A lab jack rises when a screw pushes two crossbars apart. This crossbar carries the nut. Datum: its centre, with x along its length.

- Links swing at both ends, outside x = ±60. Their bushes have a 10 mm bore, and the stack is 12.4 mm long. A disc spring with a 7.2 mm bore follows, then a cap that must seat 13.1 mm out, held by an M5 screw.
- Two 10 mm rods at x = ±51 are fixed here. Each has a vee groove 8 mm from its end for a cone-point screw.
- Two more rods at x = ±37 slide through, in bushes of 12 mm outside diameter and 16 mm length.
- The nut has a 16 mm body, and a flange with two M4 screws at x = ±14.

Under the payload the nut pushes with 584 N, square to the bar. Each end and each fixed rod returns 146 N. Friction can add half as much again. Fifty a year, used in a dry room.

Bending at the nut decides this part. With 146 N at the links, 66.2 mm out, and 146 N at the rods, 51 mm out, the centre sees 17.1 N m. I use bright C45 flat, 20 mm high and 16 mm thick. The nut's 16 mm bore leaves 2 mm above and 2 mm below, and the stress there is about 105 MPa, or 160 MPa with friction, which C45 carries easily. The 16 mm thickness also suits the sliding rods' bushes.

The ends can't take pressed-in pins, because the rod bores stop 4 mm from the end faces. So I turn the trunnions from the bar itself: 9.97 mm journals, then a 7 mm nose for the spring and cap, with an M5 thread inside.

The bores are reamed: 10 mm for the fixed rods, 12 mm for the bushes. M5 screws from above meet the grooves at mid-thickness and draw the bar into place. Blackening finishes it.

CAD program (FreeCAD, mm):

```python
"""Nut bar."""

import FreeCAD as App
import Part
from FreeCAD import Vector

PITCH = {3: 0.5, 4: 0.7, 5: 0.8, 6: 1.0, 12: 1.75}
CORE = {3: 2.5, 4: 3.3, 5: 4.2, 6: 5.0, 12: 10.2}
RUN_OUT = 3  # pitches drilled below a blind thread
CLOSE = 0.03
LEAD_IN = 0.3
END_PLAY = 0.1
NUT_SCREWS = 28
NUT_THREAD = 8.5
LINK_T = 5
WASHER_T = 2
PIN_D = 10
BUSH_D = 12
PIN_THREAD = 9.5
FLANGE_T = 1
FLANGE_SINK = 0.8
DISC_FITTED = 0.7
NOSE_D = 7
FLANGE_OUT = FLANGE_T - FLANGE_SINK
STACK = 2 * (FLANGE_OUT + LINK_T) + WASHER_T
JOURNAL_L, PIN_L = STACK - 2 * END_PLAY, STACK + DISC_FITTED  # the cap seats on the nose that centres the spring
BAR_L, BAR_H, BAR_T, BAR_R = 120, 20, 16, 1  # bright steel flat
ROD_D = 10
INNER_RODS = 74
OUTER_RODS = 102
LIFT_NUT_D = 16


def grid(dx, dy, nx=2, ny=2, at=(0, 0)):
    return [(at[0] + (i - (nx - 1) / 2) * dx, at[1] + (j - (ny - 1) / 2) * dy) for j in range(ny) for i in range(nx)]


def along(span, at=(0, 0)):
    return grid(span, 0, 2, 1, at)


CENTRE = [(0, 0)]


def top(z):
    return App.Placement(Vector(0, 0, z), App.Rotation())


def side(way, offset, z):
    """The face that looks along +y or -y; points on it are measured from height z."""
    return App.Placement(Vector(0, way * offset, z), App.Rotation(Vector(1, 0, 0), -90 * way))


def holes(shape, face, points, d, depth=None):
    low, height = (-depth, depth) if depth else (-BAR_L, 2 * BAR_L)
    drills = [Part.makeCylinder(d / 2, height, Vector(x, y, low)) for x, y in points]
    return shape.cut([drill.transformed(face.toMatrix()) for drill in drills])


def tapped(shape, face, points, m, depth):
    shape = holes(shape, face, points, m, depth)
    return holes(shape, face, points, CORE[m], depth + RUN_OUT * PITCH[m])


def lead_in(shape, face, points, d):
    cones = [
        Part.makeCone(d / 2 - LEAD_IN, d / 2 + LEAD_IN, 2 * LEAD_IN, Vector(x, y, -2 * LEAD_IN)) for x, y in points
    ]
    return shape.cut([cone.transformed(face.toMatrix()) for cone in cones])


def reamed(shape, face, points, d, depth=None):
    shape = holes(shape, face, points, d, depth)
    return lead_in(shape, face, points, d)


def turned(outline):
    """Revolves an outline of (diameter, z) about z."""
    points = [Vector(0, 0, outline[0][1])]
    points += [Vector(d / 2, 0, z) for d, z in outline]
    points += [Vector(0, 0, outline[-1][1]), points[0]]
    section = Part.Face(Part.makePolygon(points))
    return section.revolve(Vector(0, 0, 0), Vector(0, 0, 1), 360)


def land(d, z0, z1, start=0.0, end=0.0):
    """One diameter of a turned outline, with a chamfer at either end."""
    return ([(d - 2 * start, z0)] if start else []) + [(d, z0 + start), (d, z1 - end)] + ([(d - 2 * end, z1)] if end else [])


JOURNAL = land(PIN_D - CLOSE, 0, JOURNAL_L, end=LEAD_IN) + land(NOSE_D, JOURNAL_L, PIN_L)
BAR_FACE = top(BAR_T / 2)
ROD_SCREW_SIDE = {INNER_RODS: -1, OUTER_RODS: 1}  # from below and from above, so that the frames stay in line when tightened


def crossbar(holds, guides=None):
    """A steel bar that holds one pair of rods and may guide the other.

    Its trunnions are turned from it: the outer rods pass too near its ends for pins to be let in.
    """
    trunnion = tapped(turned(JOURNAL), top(PIN_L), CENTRE, 5, PIN_THREAD)
    part = Part.makeBox(BAR_L, BAR_H, BAR_T, Vector(-BAR_L / 2, -BAR_H / 2, -BAR_T / 2))
    part = part.makeFillet(BAR_R, [e for e in part.Edges if abs(e.Length - BAR_L) < 1e-6])
    ends = [App.Placement(Vector(s * BAR_L / 2, 0, 0), App.Rotation(Vector(0, 1, 0), s * 90)) for s in (-1, 1)]
    part = part.fuse([trunnion.transformed(end.toMatrix()) for end in ends]).removeSplitter()
    part = reamed(part, BAR_FACE, along(holds), ROD_D)
    part = holes(part, side(ROD_SCREW_SIDE[holds], BAR_H / 2, 0), along(holds), 5, BAR_H / 2)
    if guides:
        part = reamed(part, BAR_FACE, along(guides), BUSH_D)
    return part


part = crossbar(OUTER_RODS, INNER_RODS)
part = reamed(part, BAR_FACE, CENTRE, LIFT_NUT_D)
part = tapped(part, BAR_FACE, along(NUT_SCREWS), 4, NUT_THREAD)

result = part.removeSplitter()
Part.show(result)
```
